If a palletizing robot's control fails, its wrist swings on until a lug hits this part, which must bring it to rest. It may be used up by one full hit. Distances count from its seat.

- Seat: flat, 38 mm square, on a cast aluminium post, with one M8 thread in the middle, 15 mm deep.
- The lug's flat face, 36 mm wide, arrives square to the seat. In normal running it comes no nearer than 46 mm. The wrist's axis lies 135 mm to one side of the thread, so the face leans as it swings on: by 14° when it is 12 mm above the thread, deepest on the side away from the axis.
- A soft cap, 2 mm thick at its end, will be pushed over the free end.
- Energy to take: 1.05 kJ, with no help from a brake.
- The post bears 45 kN at most.
- The lug must be at rest 10 mm or more from the seat.
- Hosed with water.
- Two in each robot, 2,000 a year.

Rubber was my first thought, but polyurethane takes about 10 J/cm³. It would need 105 cm³, and over this seat, in 38 × 38 × 46 mm, there is room for 66. Metal that crushes takes far more, and one hit is all that is asked.

The force should be steady and below 45 kN. A cup of soft 1050-H14 aluminium, 30 mm outside and 21 mm inside, has a wall section of 361 mm². At a flow stress of about 115 MPa it yields at 41 kN. So thin a wall bows out as it shortens, so I count on no rise in force. The lug leans as it swings in and meets the edge of the screw's head early, so the cup shortens by only 26.5 mm in its middle, and that makes 1.10 kJ. With a 22 mm bore the wall's 327 mm² would yield at 38 kN and take 1.00 kJ, which misses the demand by 0.05 kJ. Even the 21 mm bore leaves little to spare, so a cup from each batch of bar should be crushed on a press.

The cup is 40 mm long, 42 with its cap, so the lug passes in normal running. Its floor is 4 mm thick and takes an M8 screw from inside; floor and head together are 12 mm high, and the leaning lug touches the head's edge when its middle is at 13.5 mm, which is where the 26.5 mm of crushing end. It is turned from bar, with a 1 mm chamfer at the rim for the cap.

CAD program (OpenSCAD, mm):

```openscad
// Buffer.
// A thick cup of soft aluminium, whose wall barrels out under a steady force.

$fn = 96;

LEAD = 1;  // lead-in chamfer
CLEAR = 9;  // clearance hole for the M8 stud

d = 30;
bore = 21;
length = 40;
floor = 4;

edge = 0.5;  // chamfer at the foot and inside the rim
corner = 1;  // fillet between bore and floor

inner = bore / 2;
outer = d / 2;
hole = CLEAR / 2;

// The cup's outside from foot to rim
outside = [
    [outer - edge, 0],
    [outer, edge],
    [outer, length - LEAD],
    [outer - LEAD, length]
];

// Its inside from rim to floor
inside = [
    [inner + edge, length],
    [inner, length - edge],
    for (i = [0 : 12])
        let (a = -90 * i / 12)
        [inner - corner + corner * cos(a), floor + corner + corner * sin(a)]
];

module cup() {
    rotate_extrude()
        polygon(concat([[hole, 0]], outside, inside, [[hole, floor]]));
}

cup();
```
